- Ballast for a small battery vehicle whose load hangs behind its rear axle. It keeps the steered front wheels pressed on the floor.
- Datum: the steering axis, x forward, y left. The rear axle is at x = −605 mm.
- Nine identical pieces form one stack on a flat steel plate. The plate's rear edge is at x = −167; its outer edge runs through (93, 62), (77, 220) and (35, 290).
- A round bearing housing of 52 mm radius stands on the steering axis.
- The body cover leaves 190 mm of height above the plate.
- The stack must add at least 500 N to the steered wheels and never shift.
- Dry indoor use.
- 2,250 pieces a year.

The stack needs mass as far forward as the plate allows. Nine pieces in 190 mm of height allow 20 mm each, 180 mm in all.

S235 plate is cheap, dense enough and can be welded to the plate below and to the next piece, so nothing can shift. Laser cutting gives the five-sided outline without a casting pattern.

The outline follows the supporting plate's edge and stays inside it. It starts at y = 58, which leaves 6 mm to the bearing housing. Its area is about 474 cm², so one piece weighs 7.4 kg. Its centre lies 55 mm behind the steering axis, so it adds 7.4 × 9.81 × 550/605 = 66 N. Nine add about 590 N. The corners are rounded at 10 and 30 mm.

The part in build123d (millimetres):

```python
"""Counterweight. Against the load behind the rear axle, it keeps the steered wheels gripping and the vehicle upright.

Here x runs forward from the rear axle, so the steering axis is at x = 605; z runs up from the piece's underside.
"""

from build123d import *

NOSE_T = 20
WEIGHT_FRONT = [(678, 58, 10), (656, 214, 30), (606, 280, 30)]
WEIGHT_X = 442


def outline(corners, plane=Plane.XY):
    """A closed sketch through corners (u, v) or (u, v, radius)."""
    with BuildSketch(plane) as sketch:
        Polygon(*[tuple(c)[:2] for c in corners], align=None)
        for corner in corners:
            if isinstance(corner, tuple) and len(corner) == 3:
                fillet(sketch.vertices().sort_by_distance((*corner[:2], 0))[0], corner[2])
    return sketch.sketch


with BuildPart() as weight:
    extrude(outline([*WEIGHT_FRONT, (WEIGHT_X, WEIGHT_FRONT[-1][1], 10), (WEIGHT_X, WEIGHT_FRONT[0][1], 10)]), NOSE_T)

result = weight.part
```
